- A hoop over the middle of a robot's body. It keeps the plastic cover from lifting off its seal between distant screws, and shields the seam there.
- Datum: x from the hoop's centre, y from the robot's middle, z over the ground (mm).
- Cover section, constant here: flat at z 296 out to y ±101, sloping to y ±193 at z 249, then nearly upright to the seam at y ±195, z about 236.
- Fixing points: four M4 threads in 9 mm posts at x ±33, z 223, with faces at y ±195.2.
- An antenna housing, 90 in diameter and 24.5 high, stands on the cover at x 0, y 0. The hoop must lift off over it.
- Outdoors all year; hands grip its edges.
- 100 needed a year.

A strip with four bends needs no tooling, so it is laser-cut from 1.5 mm 5052-H32, which bends without cracking, and folded on a brake. Black paint protects it outdoors.

It is 118 mm wide. The antenna hole of 91.5 mm leaves about 13 mm of metal each side and lets the hoop pass over the housing.

The bends follow the cover: about 27° at each edge of the flat top and 63° at each shoulder, with a 4 mm inside radius. The top is drawn only 0.06 mm above the cover, about a coat of paint. A brake can't hold that: 0.1° at an upper bend already shifts the screw holes by 0.17 mm in height. So the hoop is laid on the cover, without pressing, before its screws are tightened; there it stops the cover from rising without squeezing it.

The legs end at z 212, well below the seam, and bear on the posts. Four bends add up their errors, so the M4 screws get 5.5 mm holes. Lower corners are rounded to 6 mm and the long edges broken by 0.3 mm for hands. The laser leaves the rim of the antenna hole sharp, and fingers meet it when the hoop is off: it is broken by 0.3 mm too, on both faces.

The model, in OpenSCAD:

```openscad
// Band.

$fn = 96;

SIDES = [-1, 1];  // right, left; the left side is the mirror of the right
TOP_Z = 296;
BAND_W = 118;
BAND_T = 1.5;
BAND_BEND = 4;
BAND_FOOT_Z = 212;
BAND_PLAY = 0.06;
BAND_SCREW_Z = 223;
BAND_SCREWS = [-33, 33];
BAND_HOLE = 5.5;
BAND_CORNER = 6;
BAND_BREAK = 0.3;
WAIST = 195;
SHOULDER = [193, 249];  // (y, z)
CREASE = [101, 296];
BAND_Y = WAIST + 0.2;
RADOME_D = 90;
RADOME_PLAY = 1.5;
eps = 0.01;

// The band's middle line in (y, z): over the top, down the flanks and across the seam.
slope = atan2(CREASE[1] - SHOULDER[1], SHOULDER[0] - CREASE[0]);
out = BAND_PLAY + BAND_T / 2;
top = [CREASE[0] + out * tan(slope / 2), TOP_Z + out];
flank_y = BAND_Y + BAND_T / 2;
left = [top, [flank_y, top[1] - (flank_y - top[0]) * tan(slope) + 0.3], [flank_y, BAND_FOOT_Z]];
band_line = concat([for (k = [2:-1:0]) [-left[k][0], left[k][1]]], left);

// All that lies under a skin of the sheet, whose bends have the given radius.
module under_skin(radius) {
    offset(r = radius)
        offset(delta = -(BAND_BEND + BAND_T / 2))
            polygon(band_line);
}

module along_x(length, center = false) {
    rotate([90, 0, 90])
        linear_extrude(length, center = center)
            children();
}

// The bent sheet with broken edges, down to just above the rounded feet.
module arch() {
    difference() {
        hull() {
            along_x(BAND_W - 2 * BAND_BREAK, center = true) under_skin(BAND_BEND + BAND_T);
            along_x(BAND_W, center = true) under_skin(BAND_BEND + BAND_T - BAND_BREAK);
        }
        along_x(BAND_W + 2, center = true) under_skin(BAND_BEND);
        for (side = [0, 1])
            mirror([side, 0, 0])
                hull() {
                    translate([BAND_W / 2 - BAND_BREAK - eps, 0, 0])
                        along_x(eps) under_skin(BAND_BEND - eps);
                    translate([BAND_W / 2 + eps, 0, 0])
                        along_x(eps) under_skin(BAND_BEND + BAND_BREAK + eps);
                }
        translate([-BAND_W, -BAND_Y - 10, BAND_FOOT_Z - 10])
            cube([2 * BAND_W, 2 * BAND_Y + 20, BAND_CORNER + 11]);
    }
}

// The end of a flank, with round corners and broken edges; its upper end lies within the arch.
module foot() {
    hull()
        for (x = SIDES * (BAND_W / 2 - BAND_CORNER), z = [1, 2] * BAND_CORNER)
            translate([x, 0, BAND_FOOT_Z + z])
                rotate([90, 0, 0]) {
                    cylinder(r = BAND_CORNER, h = BAND_T - 2 * BAND_BREAK, center = true);
                    cylinder(r = BAND_CORNER - BAND_BREAK, h = BAND_T, center = true);
                }
}

// The antenna hole; fingers meet its rim when the band is off, so both edges are broken.
module radome_hole() {
    r = (RADOME_D + RADOME_PLAY) / 2;
    low = TOP_Z + BAND_PLAY;
    high = low + BAND_T;
    h = BAND_BREAK + 2 * eps;
    translate([0, 0, TOP_Z - 1])
        cylinder(r = r, h = 4, $fn = 360);
    translate([0, 0, low - eps])
        cylinder(r1 = r + BAND_BREAK + eps, r2 = r - eps, h = h, $fn = 360);
    translate([0, 0, high - BAND_BREAK - eps])
        cylinder(r1 = r - eps, r2 = r + BAND_BREAK + eps, h = h, $fn = 360);
}

module band() {
    difference() {
        // hands meet the outer edge: it is broken all round, on both faces; the screw holes stay sharp
        union() {
            arch();
            for (side = SIDES)
                translate([0, side * flank_y, 0])
                    foot();
        }
        radome_hole();
        for (x = BAND_SCREWS)
            translate([x, 0, BAND_SCREW_Z])
                rotate([90, 0, 0])
                    cylinder(d = BAND_HOLE, h = 2 * (BAND_Y + 5), center = true);
    }
}

band();
```
